On a floor robot's side brush, a small motor drives the first gear wheel through this pinion. Distances run from the motor's front face along its shaft. The shaft is 2 mm across, knurled, and ends at 6.1 mm. The wheel has 42 teeth of module 0.5, 20° pressure angle and a profile shift of −0.25. It is PA6, lies between 2.7 and 5.2 mm, and its axis is 13.5 mm away. The ratio is 3.5 to 1. The gearbox lid ends at 1.8 mm, another gear reaches to 2.6 mm from the shaft's axis at 6.6 mm, and ribs stand 5.4 mm from the axis. The motor runs at 5,600 rpm and stalls at 6 mN m. The box is greased once, for life. We use 200,000 a year.

A ratio of 3.5 against 42 teeth gives 12 teeth, on a pitch circle of 6 mm. So few teeth would be undercut, so the profile is shifted out by 0.25. The wheel's opposite shift keeps the centres at 13.5.

Moulded acetal runs quietly against PA6. The load is small: 6 / 3 = 2 N at stall, or about 5 MPa at the tooth's root on 2.5 mm of face.

The pinion is 3.6 long and ends flush with the shaft, from 2.5 to 6.1. It so overlaps the wheel at both sides and stays 0.5 clear of the gear beneath. The bore is 1.95, a press of 0.05 on the knurled shaft, with a small lead-in. Between bore and tooth root 1.5 mm of material remains to carry the press.

The part in CadQuery (millimetres):

```python
"""Brush pinion. z = 0 is the end with the lead-in: it goes onto the shaft first, and comes to lie 2.5 from the motor's front face."""

import math
import cadquery as cq

TIGHT = 0.05


def polar(r, angle):
    return r * math.cos(math.radians(angle)), r * math.sin(math.radians(angle))


PINION_TEETH = 12
SHIFT = 0.25
PIN_D = 2
BRUSH_MODULE = 0.5
BRUSH_GEAR_W = 2.5
BRUSH_CLUSTER_L = 6.1


def teeth(module, count):
    """Involute teeth, 20 degrees, the first one on +x. Pinions are shifted out."""
    pressure = math.radians(20)
    pitch = module * count / 2
    base, tip, root = pitch * math.cos(pressure), pitch + module * (0.95 + SHIFT), pitch - module * (1.25 - SHIFT)
    involute = lambda a: math.tan(a) - a
    half = lambda r: math.degrees((math.pi / 2 + 2 * SHIFT * math.tan(pressure) - 0.1) / count + involute(pressure) - involute(math.acos(min(base / r, 1))))
    middle = (base + tip) / 2
    outline = cq.Workplane("XY").moveTo(*polar(root, -half(root)))
    for k in range(count):
        at = 360 * k / count
        if k:
            outline = outline.lineTo(*polar(root, at - half(root)))
        outline = (
            outline.lineTo(*polar(base, at - half(base)))
            .threePointArc(polar(middle, at - half(middle)), polar(tip, at - half(tip)))
            .lineTo(*polar(tip, at + half(tip)))
            .threePointArc(polar(middle, at + half(middle)), polar(base, at + half(base)))
            .lineTo(*polar(root, at + half(root)))
        )
    return outline.close()


module = BRUSH_MODULE
length = BRUSH_CLUSTER_L - BRUSH_GEAR_W

result = (
    teeth(module, PINION_TEETH)
    .extrude(length)
    .faces(">Z")
    .workplane(origin=(0, 0, 0))
    .hole(PIN_D - TIGHT)
    .edges(cq.selectors.NearestToPointSelector((0, 0, 0)))
    .chamfer(0.2)
)
```
